The calf cuff of a powered leg is carried from the outside of the shank, round to the back of the calf. This part makes that connection and lets the cuff be set in two directions.

Datum: x from the wearer's middle, y forward from the knee's axis, all at one height.

- Shank clamp: 16.1 mm bore along y at x = 260, from y = -15 to 15. The part slides 40 mm forward through it from its rearmost place.
- Cuff clamp: the same bore, along x at y = -85 with the part rearmost. The clamp is 30 mm wide, and its middle travels from x = 110 to 140.
- Neither clamp may slide past its range.
- Load: 820 N along y at the cuff, in either direction.
- It fits the left leg as well as the right. 120 a year.

With the cuff furthest in, the load acts 150 mm beside the shank clamp: 820 N × 0.15 m = 123 N m. The bores fix the outside at 16 mm. A tube with a 2 mm wall then sees 447 MPa. Aluminium 7075 would be close to yield, so it is 42CrMo4, hardened after bending to yield at about 900 MPa.

The shape is a flat L with one bend of 30 mm radius. Being flat, it turns over to serve the other leg. The straight parts cover both clamps' travel.

Four 3 mm cross holes take pins that stop the clamps at the ends of their ranges. They are drilled square to the plane of the L. The load bends the tube in that plane, so the holes lie where the bending stress is near zero.

The model, in build123d:

```python
"""Cuff bar."""

import math
from build123d import *

LEG_X = 241
KNEE_Z = 590
CUFF_BAR_SHIFT = 40
SHANK_CUFF_RANGE = (-18, 12)
SHANK_LEAN = 3
SOCKET_TO = 106
BAR_T = 20
CLAMP_DROP = 39
CLAMP_BORE_Z = 11
CLAMP_W = 30
CUFF_BAR_D, CUFF_BAR_WALL, CUFF_BAR_R, CUFF_BAR_FRONT, CUFF_BAR_END, STOP_PIN_D = 16, 2, 30, 23, 87, 3
CUFF_BAR_Y = -CLAMP_W / 2 - CUFF_BAR_SHIFT - CUFF_BAR_R
SHANK_CUFF_X = 122
X, Y, Z = Vector(1, 0, 0), Vector(0, 1, 0), Vector(0, 0, 1)
CUT = Mode.SUBTRACT


def turn(point, angle):
    c, s = math.cos(math.radians(angle)), math.sin(math.radians(angle))
    return point[0] * c - point[1] * s, point[0] * s + point[1] * c


def on(z, spots=((0, 0),)):
    return [(x, y, z) for x, y in spots]


def hole(d, depth, spots, way=-Z):
    add([Solid.make_cylinder(d / 2, depth, Plane(p, z_dir=way)) for p in spots], mode=CUT)


def cuff_bar_place():
    """(x, z) of the cuff bar where it passes the clamp on the right shank."""
    x, z = turn((BAR_T / 2 + CLAMP_BORE_Z, -CLAMP_DROP), -SHANK_LEAN)
    return LEG_X + x, KNEE_Z - SOCKET_TO + z


def cuff_bar_pins():
    """The holes stand upright, in the plane that bending leaves unstressed."""
    x, clear = cuff_bar_place()[0], (CLAMP_W + STOP_PIN_D) / 2
    return [(x, clear), (x, -clear - CUFF_BAR_SHIFT), (SHANK_CUFF_X - SHANK_CUFF_RANGE[0] + clear, CUFF_BAR_Y), (SHANK_CUFF_X - SHANK_CUFF_RANGE[1] - clear, CUFF_BAR_Y)]


x = cuff_bar_place()[0]
with BuildPart() as part:
    with BuildLine():
        FilletPolyline((x, CUFF_BAR_FRONT), (x, CUFF_BAR_Y), (CUFF_BAR_END, CUFF_BAR_Y), radius=CUFF_BAR_R)
    with BuildSketch(Plane((x, CUFF_BAR_FRONT, 0), x_dir=X, z_dir=-Y)):
        Circle(CUFF_BAR_D / 2)
        Circle(CUFF_BAR_D / 2 - CUFF_BAR_WALL, mode=CUT)
    sweep()
    hole(STOP_PIN_D, CUFF_BAR_D + 2, on(CUFF_BAR_D / 2 + 1, cuff_bar_pins()))

result = part.part
```
